The rail bed carries a travelling robot column along our laboratory benches. 60 a year.

x starts at the left end cap's inner face, y at the rail's middle, z at the stand's top.

- **End caps:** 200 mm wide, inner faces 1,788 mm apart, each held to the bed by M6 screws at y = ±66, z = 12.
- **Stand:** M6 threads at x = 208, 688, 1,168 and 1,648, y = ±84.
- **Ball guide:** 1,640 mm long from x = 40, with M6 threads in its underside every 120 mm from x = 80. Guide and blocks are 40 mm high together.
- **Carriage:** its plate lies on the blocks at z = 61 to 69 and leaves sideways. Its sides hang outside y = ±102.
- **Drive:** end stops (M6, x = 20 and 1,700, y = ±12) and motor mount (M5, x = 1,727 and 1,779, y = 37) share the guide's seat.
- **Motor cable:** leaves at the rear, x = 866, z = 14, in a bush for an 8 mm hole.

If somebody stops the column at its top, one 84 mm long block presses down with about 2,000 N. Spilled buffer and 70% ethanol reach the outside.

The bed is one constant section, 1,788 mm long, so it is extruded in 6063-T6, sawn, drilled and powder coated. Milling it from solid would waste most of the metal.

The guide's seat lies at z = 21, which puts the carriage plate at 61. The side walls are 5 mm thick and end at z = 59, 2 mm under that plate.

The guide is tapped from below, so its seat is a bridge, open underneath, and countersunk screws go in from there. The bridge is 8 mm thick and spans 120 mm. A block's 2,000 N gives 2,000 x 120 / 4 = 60 N m. Beside a countersink, 70 mm of the block's length remains, so the stress is about 80 MPa, under half of the alloy's yield. By the same sum 5 mm would reach about 200 MPa, which is about where the alloy yields.

The bridge's 12 mm feet hold a screw port each, tapped M6 at both ends for the caps. The bolts to the stand pass through the 5 mm floor beside them.

The part in build123d (millimetres):

```python
"""Rail bed."""

from build123d import *

PITCH = 960
RAIL_L = 1844
RAIL_W = 200
RAIL_H = 96
CAP_T = 28
RAIL_SLOT = (59, 72)
RAIL_START, BED_L = 4, RAIL_L - 2 * CAP_T
BED_WALL, SEAT_T, GUIDE_Z, BED_BOLT_Y, PORT_Y, PORT_Z, BUSH_D = 5, 8, 21, 84, 66, (12, 87), 8
CARRIAGE_L = 226
GUIDE_U, RAIL_GUIDE, LIFT_GUIDE, GUIDE_PITCH = 40, 1640, 1020, 120
BUFFER = (15, 20)
OVERRUN = 10
END_STOP = (20, 40, 38)
END_STOP_PITCH = 24
MOTOR_GAP = 73
MOTOR_V = 32
MOUNT = (64, 10, 44)
MOUNT_PITCH = 52
LID_T = 3
HOUSING_H = 67
SLIDE_L = HOUSING_H + LID_T
X, Y, Z = Vector(1, 0, 0), Vector(0, 1, 0), Vector(0, 0, 1)
CUT = Mode.SUBTRACT
SIDES = (-1, 1)
COARSE = {3: 0.5, 4: 0.7, 5: 0.8, 6: 1, 8: 1.25}
CORE, CLEAR = {3: 2.5, 4: 3.3, 5: 4.2, 6: 5, 8: 6.8}, {3: 3.4, 4: 4.5, 5: 5.5, 6: 6.6}


def about(size, middle=0):
    return middle - size / 2, middle + size / 2


def patch(u, v, r=0, mode=Mode.ADD):
    """A rectangle between the limits u and v, in a sketch."""
    with Locations((sum(u) / 2, sum(v) / 2)):
        RectangleRounded(u[1] - u[0], v[1] - v[0], r, mode=mode) if r else Rectangle(u[1] - u[0], v[1] - v[0], mode=mode)


def holes(places, along, d, depth, **kind):
    return [dict(at=tuple(at), along=tuple(along), d=d, depth=depth, **kind) for at in places]


def passing(places, along, m, depth, **kind):
    return holes(places, along, CLEAR[m], depth + 3, **kind)


def sunk(places, along, m, depth):
    return passing(places, along, m, depth, countersink=round(2.24 * m, 2))


def tapped(places, along, m, length):
    return holes(places, along, CORE[m], length + 3 * COARSE[m] + 0.3 * CORE[m], tap=m, tap_depth=length)


def drill(table):
    """Cuts a table of holes; depth reaches to the drill's point, threads are plain."""
    tools = []
    for h in table:
        r = h.get("ream", h["d"]) / 2
        wall = [(r, h["depth"] - 0.6 * r), (0, h["depth"])]
        if "tap" in h:
            mouth = [(h["tap"] / 2, 0), (h["tap"] / 2, h["tap_depth"]), (r, h["tap_depth"])]
        elif "countersink" in h:
            mouth = [(h["countersink"] / 2, 0), (r, h["countersink"] / 2 - r)]
        elif "counterbore" in h:
            mouth = [(h["counterbore"][0] / 2, 0), (h["counterbore"][0] / 2, h["counterbore"][1]), (r, h["counterbore"][1])]
        else:
            mouth = [(r, 0)]
        half = Face(Wire.make_polygon([(a, 0, b) for a, b in [(0, 0), *mouth, *wall]]))
        tools.append(Solid.revolve(half, 360, Axis.Z).moved(Location(Plane(h["at"], z_dir=h["along"]))))
    add(tools, mode=CUT)


CHAIN_U = {"Rail": GUIDE_U + (RAIL_GUIDE + CARRIAGE_L) / 2 + 3, "Lift": GUIDE_U + (LIFT_GUIDE + SLIDE_L) / 2 + 3}


def end_stops(guide):
    """Where the two end stops stand, each facing the slider."""
    return [Pos(GUIDE_U + guide / 2, 0) * Rot(0, 0, angle) * Pos(OVERRUN - BUFFER[1] - guide / 2, 0) for angle in (0, 180)]


END_STOP_THREADS = tapped([(-END_STOP[0] / 2, v, 0) for v in about(END_STOP_PITCH)], Z, 6, 14)


def axis_holes(guide):
    """Where guide, motor mount and end stops are screwed on: (u, v)."""
    count = guide // GUIDE_PITCH + 1
    screws = [(GUIDE_U + guide / 2 + (i - (count - 1) / 2) * GUIDE_PITCH, 0) for i in range(count)]
    mount = [(u, MOTOR_V + MOUNT[1] / 2) for u in about(MOUNT_PITCH, GUIDE_U + guide + MOTOR_GAP)]
    return screws, mount, [tuple((end * Pos(h["at"])).position)[:2] for end in end_stops(guide) for h in END_STOP_THREADS]


def seat_holes(guide, frame):
    screws, mount, ends = ([(frame * Pos(u, v, -SEAT_T)).position for u, v in row] for row in axis_holes(guide))
    up = frame.z_axis.direction
    return sunk(screws + ends, up, 6, SEAT_T) + sunk(mount, up, 5, SEAT_T)


BED_BOLTS = passing([(PITCH * (i + 0.5) / 2 - RAIL_START - CAP_T, s * BED_BOLT_Y, BED_WALL) for i in range(4) for s in SIDES], -Z, 6, BED_WALL)
BED_PORTS, COVER_PORTS = ([h for x, way in ((0, X), (BED_L, -X)) for h in tapped([(x, s * PORT_Y, z) for s in SIDES], way, 6, 20)] for z in PORT_Z)
BED_CABLE = (CHAIN_U["Rail"] - 110, RAIL_W / 2, 14)
BED_HOLES = BED_BOLTS + BED_PORTS + seat_holes(RAIL_GUIDE, Pos(0, 0, GUIDE_Z)) + holes([BED_CABLE], -Y, BUSH_D, BED_WALL + 4)

with BuildPart() as part:
    with BuildSketch(Plane.YZ):
        patch(about(RAIL_W), (0, RAIL_SLOT[0]), 1)
        patch(about(RAIL_W - 2 * BED_WALL), (BED_WALL, RAIL_H), 2, CUT)
        patch(about(2 * PORT_Y + 12), (0, GUIDE_Z), 1)
        patch(about(2 * PORT_Y - 12), (-5, GUIDE_Z - SEAT_T), 2, CUT)
        with Locations([(s * PORT_Y, PORT_Z[0]) for s in SIDES]):
            Circle(CORE[6] / 2, mode=CUT)
    extrude(amount=BED_L)
    drill(BED_HOLES)

result = part.part
```
